In a finder scope, a right-angle prism turns the view by 90 degrees. This part holds the prism and joins the scope's tube to its eyepiece.

Use the middle of the prism's long face as the origin. The prism's two short faces stand at right angles, each 32 mm long and 16 mm from the origin, and the prism is 26 mm wide. Tube and eyepiece both end in an M24 x 1 nose, 5.5 mm long, with a shoulder. Their axes meet at the origin at right angles, and both shoulders must sit 22 mm from it. The noses must not touch the glass. A flat cover closes the back, 1.5 mm behind the prism's long face, held by two M3 x 6 screws through 1.5 mm of sheet, 17 mm either side of the centre. It carries a 2 mm cork pad.

The prism must not shift when knocked, and no light may leak in. 3,000 a year.

Two faces at right angles and an open back make a gable shape that a die releases in one pull, so I cast it in A380 and paint it black. The threads are machined afterwards.

The cavity's two sloping faces lie 16 mm from the origin, right against the prism's faces. The outer faces are at 22 mm, where the shoulders seat. That leaves 6 mm of wall for each M24 x 1 port, and a 5.5 mm nose stops 0.5 mm short of the glass.

The cavity is open at the back, so the prism drops in. The cork pad is 2 mm thick in a 1.5 mm gap, so the cover squeezes it and keeps the prism pressed into the gable without metal on its long face.

Two bosses, 17 mm either side of the centre, take the cover's M3 screws. They also stand 0.4 to 0.8 mm from the prism's ends and keep it central. The end walls are 3 mm thick, and the housing is 43 mm wide.

CAD program (OpenSCAD, mm):

```openscad
// Prism housing.
//
// The cover seats on z = 0. The brief's origin, the middle of the prism's long face, is at z = 1.5.

$fn = 96;

PITCH = [[3, 0.5], [4, 0.7], [5, 0.8], [6, 1], [8, 1.25], [10, 1], [22, 1], [24, 1]];  // from M10 up the made threads are fine
NOSE_D = 24;
PRISM_LEG = 32;
HOUSING_HALF = 22;
HOUSING_W = 43;
PRISM_LIFT = 1.5;
COVER_SCREW_Y = 17;

drilled = true;
eps = 0.01;

// A tapped hole that goes down from z = 0.
module tapped_hole(d, depth, thread) {  // thread: its length
    core = d - lookup(d, PITCH);
    rotate_extrude()
        polygon([
            [0, 1],
            [d / 2, 1],
            [d / 2, -thread],
            [core / 2, -thread],
            [core / 2, -depth],
            [0, -depth - 0.3 * core]
        ]);
}

module housing_holes() {
    for (s = [-1, 1]) {
        // toward the objective and toward the eye
        translate([0, 0, PRISM_LIFT])
            rotate([0, s * 45, 0])
                translate([0, 0, HOUSING_HALF])
                    tapped_hole(NOSE_D, 9, 8.5);

        translate([0, s * COVER_SCREW_Y, 0])
            rotate([180, 0, 0])
                tapped_hole(3, 9, 7);
    }
}

// A gable whose two square faces lie half from the middle of the prism's long face.
// ridge: radius along the top edge; below: how far the drafted walls run on under z = 0.
module roof(half, width, land, ridge = 0, below = 0) {
    apex = PRISM_LIFT + half * sqrt(2);
    corner = 2;
    draft = tan(1.5);
    top = apex + 1;

    intersection() {
        hull()
            for (x = [-1, 1], y = [-1, 1])
                translate([x * (apex - land - corner), y * (width / 2 - corner), -below])
                    cylinder(h = top + below, r1 = corner + below * draft, r2 = corner - top * draft);

        rotate([90, 0, 0])
            linear_extrude(2 * width, center = true)
                hull() {
                    polygon([[-apex - 1, -1], [apex + 1, -1], [0, apex - 2 * ridge]]);
                    if (ridge > 0)
                        translate([0, apex - ridge * sqrt(2)])
                            circle(ridge);
                }
    }
}

module bosses() {
    draft = tan(1);
    for (s = [-1, 1])
        translate([0, s * COVER_SCREW_Y, -2 * eps])
            cylinder(h = 25 + 2 * eps, r1 = 6.4 / 2 - 2 * eps * draft, r2 = 6.4 / 2 + 25 * draft);
}

module cavity() {
    difference() {
        roof(PRISM_LEG / 2, HOUSING_W - 6, 0.5, below = eps);
        bosses();
    }
}

module housing() {
    difference() {
        roof(HOUSING_HALF, HOUSING_W, 2.5, ridge = 1.5);
        cavity();
        if (drilled)
            housing_holes();
    }
}

housing();
```
